- Carries the soft FEP delivery tube of a bottle-top dispenser, and clamps it where it leaves the shut-off valve.
- Datum: the mouth of the valve's nipple, on the tube's axis; forward is positive.
- Tube: 6 mm outside, 4 mm bore. Straight to +82, bent down 70° on a 28 mm radius, then 15 mm straight. Its last 3 mm stay bare for a cap, which stops against this part.
- Nipple: cone 8.77 mm across at the mouth, 7.6 mm at -3.5. Beyond it, a 1 mm thick O-ring can retreat to -5.4.
- Union nut: comes on over the tip through its 9.3 mm hole. Its shoulder stands at +4.5, with a 10.8 mm bore behind, and drives 1 mm towards the valve.
- A tether's 8.7 mm eye grips at +28 and must slide.
- Pushing the cap on: about 9 N along the tip, an estimate.
- Splashes of water and ethanol, 15 to 40 °C.
- 10,000 a year.

The tube alone is limp: its section has 51 mm⁴. A sleeve of 9 mm outside diameter adds 220 to 250 mm⁴ along most of the straight part, and still passes the nut's 9.3 mm hole. The liquid stays inside the tube, so moulded PP will do.

A straight core pin can't leave a closed bend. The sleeve is therefore open over the top of the bend, and its bore widens from 6.1 to 6.7 mm so that the pin draws out forwards. The last 12 mm or so close round the tube again to hold its end; that slanted hole is drilled to finish it.

The rear end is a ferrule with a slit 1 mm wide and 5 mm long, which makes two jaws. The nut pushes on a 10.6 mm collar. Over 1 mm of travel the cone closes each jaw by 1/6 = 0.17 mm. The first 0.05 mm takes up the play and the rest grips the tube.

A flat on the collar keeps the gate mark 0.7 mm clear of the nut.

CAD program (CadQuery, mm):

```python
"""Support sleeve. Stiffens the tube, and is open over the bend; its rear end is the slit ferrule that the tube nut closes on the tube.
X runs forward along the tube and Z up; the mouth of the valve's nipple, the brief's datum, is at X = 87"""

from math import cos, radians, sin
import cadquery as cq

TUBE_RING_GAP = 0.8
FERRULE_X = 84
FERRULE_R = 5.3
FERRULE_H = 7.5
FERRULE_SLOPE = 1 / 6
GATE_FLAT = 4.7
TUBE_D = 6
SUPPORT_D = 9
FERRULE_BORE = 6.1
SUPPORT_BORE = 6.7
SLOT_X = 160
BEND_X = 169
BEND_R = 28
BEND_ANGLE = 70
SUPPORT_END = 12
BEND_END = (BEND_X + BEND_R * sin(radians(BEND_ANGLE)), BEND_R * (cos(radians(BEND_ANGLE)) - 1))  # (x, z)
TIP_WAY = (cos(radians(BEND_ANGLE)), -sin(radians(BEND_ANGLE)))


def spout_path(start, end):
    """The centre line of the discharge tube, from x = start to end beyond the bend."""
    return (
        cq.Workplane("XZ")
        .moveTo(start, 0)
        .lineTo(BEND_X, 0)
        .tangentArcPoint(BEND_END, relative=False)
        .lineTo(BEND_END[0] + TIP_WAY[0] * end, BEND_END[1] + TIP_WAY[1] * end)
    )


collar, nose_r = FERRULE_X + FERRULE_H, TUBE_D / 2 + TUBE_RING_GAP + 0.5 * FERRULE_SLOPE

spout = (
    cq.Workplane("YZ", origin=(SLOT_X, 0, 0))
    .circle(SUPPORT_D / 2)
    .circle(SUPPORT_BORE / 2)
    .sweep(spout_path(SLOT_X, SUPPORT_END))
)

# the opening ends level, so that its core draws along X
opening = (
    cq.Workplane("YZ", origin=(SLOT_X, 0, 0))
    .center(0, SUPPORT_D / 2)
    .rect(2 * SUPPORT_D, SUPPORT_D)
    .sweep(spout_path(SLOT_X, SUPPORT_END))
    .intersect(
        cq.Workplane("XY", origin=(BEND_X, 0, BEND_END[1]))
        .box(4 * BEND_R, 4 * SUPPORT_D, 2 * BEND_R, centered=(True, True, False))
    )
)

# outline of (x, r), turned about X
ferrule = (
    cq.Workplane("XY")
    .polyline([
        (FERRULE_X, FERRULE_BORE / 2),
        (FERRULE_X, nose_r),
        (FERRULE_X + 4.5, nose_r + 4.5 * FERRULE_SLOPE),
        (collar - 2, FERRULE_R),
        (collar, FERRULE_R),
        (collar, SUPPORT_D / 2),
        (SLOT_X, SUPPORT_D / 2),
        (SLOT_X, SUPPORT_BORE / 2),
    ])
    .close()
    .revolve(360, (0, 0, 0), (1, 0, 0))
)

slit = cq.Workplane("XY", origin=(FERRULE_X, 0, 0)).box(5, 2 * SUPPORT_D, 1, centered=(False, True, True))

# a flat keeps the gate's vestige clear of the tube nut
flat = cq.Workplane("XY", origin=(FERRULE_X, 0, GATE_FLAT)).box(FERRULE_H, SUPPORT_D, 1, centered=(False, True, False))

result = spout.cut(opening).union(ferrule).cut(slit).cut(flat)
```
